Small lamps of up to 1 kg are to hang under a drone, each on a post that the crew can load without tools. The post screws upward into an M6 hole in a 16 mm thick aluminium clamp, where a stud may reach in 14 mm at most before it meets a leg tube. The lamp's bracket slips on from below and is held by a 4 mm lock pin through the post, 34 mm under the clamp's face. It must bear 3 g sideways, 30 N at the pin, in rain; 200 are needed a year.

Side load sets the strength: 30 N x 34 mm = 1.0 N m at the stud's neck. The thread relief there is 4.6 mm across and sees about 105 MPa, which 7075-T6 bears several times over. Post and stud are turned in one piece from bar, so there is no second joint to work loose, and then anodised against rain.

The post is 14 mm across, 1 mm inside the clamp's faces on each side, and its broad shoulder seats on the clamp. It is 42 mm long, so the 4 mm cross hole has 6 mm of metal below it. The stud is 12 mm long and stays clear of the leg tube. A chamfer of 0.5 mm at the lower end helps the bracket on.

The part in FreeCAD (millimetres):

```python
"""Pylon."""

import FreeCAD as App
import Part
from FreeCAD import Vector

LEAD_IN, STUD_RELIEF, STUD_TIP = 0.5, (4.6, 2), 0.8  # M6 studs: the relief's diameter and width, the chamfer
PYLON_D = 14
PYLON_L = 42
PYLON_STUD = 12
PYLON_EYE = (4, 8)
OUT = Vector(1, 0, 0)


def stud(length):
    """The outline of an M6 stud that stands on z = 0, from its shoulder to its tip."""
    neck, wide = STUD_RELIEF
    return [(neck / 2, 0), (neck / 2, wide), (3, wide), (3, length - STUD_TIP), (3 - STUD_TIP, length), (0, length)]


r = PYLON_D / 2
points = [(0, -PYLON_L), (r - LEAD_IN, -PYLON_L), (r, LEAD_IN - PYLON_L), (r, -LEAD_IN), (r - LEAD_IN, 0), *stud(PYLON_STUD)]
outline = Part.makePolygon([Vector(x, 0, z) for x, z in points + points[:1]])
pylon = Part.Face(outline).revolve(Vector(0, 0, 0), Vector(0, 0, 1), 360)

# for an accessory's lock pin
eye = Part.makeCylinder(PYLON_EYE[0] / 2, PYLON_D + 2, Vector(-r - 1, 0, PYLON_EYE[1] - PYLON_L), OUT)

result = pylon.cut(eye)
Part.show(result)
```
